- Carries the limit switch that a lathe's brake pedal releases, to cut the drive.
- Datum: top edge of a cast-iron pillar, on the centreline of its outer face. The face is 56 mm wide and free for 44 mm downward, where a shaft's bore begins.
- The switch's back lies in a plane 80 mm in front of the datum, square to the pillar's face. Its body, 31 wide and 30 deep, stands on the side toward the pillar.
- Its two holes for M4 x 40 screws are 30 mm below the datum, 36 and 56 mm inward from the pillar's face.
- The plunger points down and is pressed 4 of its 6 mm at rest, with a few newtons.
- Oily dust and vibration; 300 a year.

The two mounting planes stand at right angles, so one bend does the job: an L of 3 mm S235 sheet, laser-cut, bent and zinc-plated. It is 38 mm high. One leaf lies on the pillar and reaches forward, the other runs inward behind the switch.

The switch's screws pass through its 30 mm body and have 10 mm left. They thread straight into the 3 mm leaf, about four turns of M4, which is enough for a few newtons and saves loose nuts in a cramped place.

Two M6 screws, 28 mm apart, hold the other leaf on the pillar. A single screw would let the bracket turn, and the plunger has only 2 mm of travel left beyond its rest position.

The model, in OpenSCAD:

```openscad
// Switch bracket, in the lathe's coordinates: x inward from the left end of the base, y to the rear, z up.
// The brief's datum, on the pillar's top edge, lies at [70, -170, 212].

$fn = 96;
eps = 0.01;

CLEAR_6 = 6.6;
PEDAL_AXIS = [-170, 155];
PEDAL_SHAFT_X = 70;
PILLAR_TOP = 212;
PILLAR_SCREWS = [for (side = [-1, 1]) [PEDAL_AXIS[0] + side * 14, 195]];
PEDAL_SWITCH_AT = [116, 182];
PEDAL_SWITCH_Y = -250;
PEDAL_SWITCH_SCREWS = [for (u = [-10, 10]) PEDAL_SWITCH_AT + [u, 0]];

thick = 3;
radius = 3;  // inside the bend

x = PEDAL_SHAFT_X;
zs = [PEDAL_SWITCH_AT[1] - 12, PILLAR_TOP - 4];

function arc(centre, r, from, to, steps = $fn / 4) =
    [for (i = [0 : steps])
        let (angle = from + (to - from) * i / steps)
        centre + r * [cos(angle), sin(angle)]];

// The section of the bent sheet.
module folded() {
    right = PEDAL_SWITCH_AT[0] + 22;
    rear = PEDAL_AXIS[0] + 26;
    bend = [x + radius, PEDAL_SWITCH_Y + radius];
    polygon(concat(
        [[right, PEDAL_SWITCH_Y]],
        arc(bend, radius, 270, 180),
        [[x, rear], [x - thick, rear]],
        arc(bend, radius + thick, 180, 270),
        [[right, PEDAL_SWITCH_Y - thick]]
    ));
}

module drill_x(spots, d) {
    for (p = spots)
        translate([x - thick - eps, p[0], p[1]])
            rotate([0, 90, 0])
                cylinder(h = thick + 2 * eps, d = d);
}

module drill_y(spots, d) {
    for (p = spots)
        translate([p[0], PEDAL_SWITCH_Y - thick - eps, p[1]])
            rotate([-90, 0, 0])
                cylinder(h = thick + 2 * eps, d = d);
}

module bracket() {
    difference() {
        translate([0, 0, zs[0]])
            linear_extrude(height = zs[1] - zs[0])
                folded();
        drill_x(PILLAR_SCREWS, CLEAR_6);
        drill_y(PEDAL_SWITCH_SCREWS, 4);
    }
}

bracket();
```
